The right thumb steadies a saxophone from behind, by pushing up under a hook. Design that hook.

- It sits on a round base, 15 mm in diameter, with an M4 thread in its centre. Datum: the centre of the base's flat top.
- An M4 × 6 button-head screw holds the hook; the thread in the base is 4.5 mm deep.
- The thumb lies across the instrument and bears on the hook about 22 mm up from the datum.
- Thumbs differ: the player must be able to set the hook's angle.
- Load: normally part of the weight, at worst all 28 N of it, at the hook's outer end.
- Skin contact for hours, with sweat.
- 3,000 a year.

One bent strip does the whole job: brass C260, 2 mm thick and 15 mm wide, as wide as its base. It is formed over a mandrel and painted.

The flat part carries a single 4.3 mm hole, so the hook swivels on its screw until it suits the thumb and is then tightened. The M4 × 6 screw passes 2 mm of strip and keeps 4 mm of thread in the base.

Beyond the base the strip turns outward, away from the instrument, with an 8 mm inside radius, which gives the thumb a round seat. The end leans back over the thumb at 45 degrees so that it doesn't slip out.

The thumb presses across two of the strip's edges for hours, and square ones would dig into it. So the long edges and the end of the tip are rounded to 0.5 mm, and the tip's two corners to 3 mm; this is done before painting.

The weakest section is across the hole, where 10.7 mm of width is left, less the rounding. With 28 N at the tip, 24 mm above the strip's middle, the stress is 28 × 24 / 7.0 mm³ = 96 MPa, which hard brass strip bears.

CAD program (FreeCAD, mm):

```python
"""Thumb hook. Swivels on its screw to suit the thumb.

The brief's datum is at x = 17, y = 0, z = 0. -x points up the instrument, z away from it.
"""

import math

import FreeCAD as App
import Part
from FreeCAD import Vector

HOOK_SCREW = 17

# thumb hook; points are its middle line in x and z
points = [(24, 1), (-6, 1), (-6, 17), (2, 25)]
t, w, bend = 2, 15, 8
edge, corner = 0.5, 3  # rounding of the long edges and of the tip's corners

(x0, z0), (x1, z1), (x2, z2), (x3, z3) = points
h = t / 2
s = math.sin(math.radians(45))  # the tip leans at 45 degrees
half = math.radians(22.5)  # half of the upper bend

# centres of the two bends, one above the other
r = bend + h
cx = x1 + r
cz1 = z1 + r
cz2 = z2 - r * math.tan(half)
inner, outer = bend * s, (bend + t) * s


def point(x, z):
    return Vector(x, -w / 2, z)


def line(a, b):
    return Part.LineSegment(point(*a), point(*b)).toShape()


def arc(a, b, c):
    return Part.Arc(point(*a), point(*b), point(*c)).toShape()


def edges_along(shape, direction):
    return [
        e
        for e in shape.Edges
        if isinstance(e.Curve, Part.Line)
        and e.Curve.Direction.cross(direction).Length < 1e-6
    ]


# middles of the upper bend's arcs
mid_outer = (cx - (bend + t) * math.cos(half), cz2 + (bend + t) * math.sin(half))
mid_inner = (cx - bend * math.cos(half), cz2 + bend * math.sin(half))

profile = Part.Wire([
    line((x0, z0 - h), (cx, z1 - h)),
    arc((cx, z1 - h), (cx - outer, cz1 - outer), (x1 - h, cz1)),
    line((x1 - h, cz1), (x2 - h, cz2)),
    arc((x2 - h, cz2), mid_outer, (cx - outer, cz2 + outer)),
    line((cx - outer, cz2 + outer), (x3 - h * s, z3 + h * s)),
    line((x3 - h * s, z3 + h * s), (x3 + h * s, z3 - h * s)),
    line((x3 + h * s, z3 - h * s), (cx - inner, cz2 + inner)),
    arc((cx - inner, cz2 + inner), mid_inner, (x2 + h, cz2)),
    line((x2 + h, cz2), (x1 + h, cz1)),
    arc((x1 + h, cz1), (cx - inner, cz1 - inner), (cx, z1 + h)),
    line((cx, z1 + h), (x0, z0 + h)),
    line((x0, z0 + h), (x0, z0 - h)),
])
hook = Part.Face(profile).extrude(Vector(0, w, 0))

result = hook.cut(Part.makeCylinder(4.3 / 2, 2 * t, Vector(HOOK_SCREW, 0, 0)))

# first the tip's corners; then the rounding runs from the tip's end along all the long edges
result = result.makeFillet(corner, edges_along(result, Vector(-1, 0, 1)))
tip_edges = [
    e for e in edges_along(result, Vector(0, 1, 0)) if e.CenterOfMass.z > z3 - h
]
result = result.makeFillet(edge, tip_edges)

Part.show(result)
```
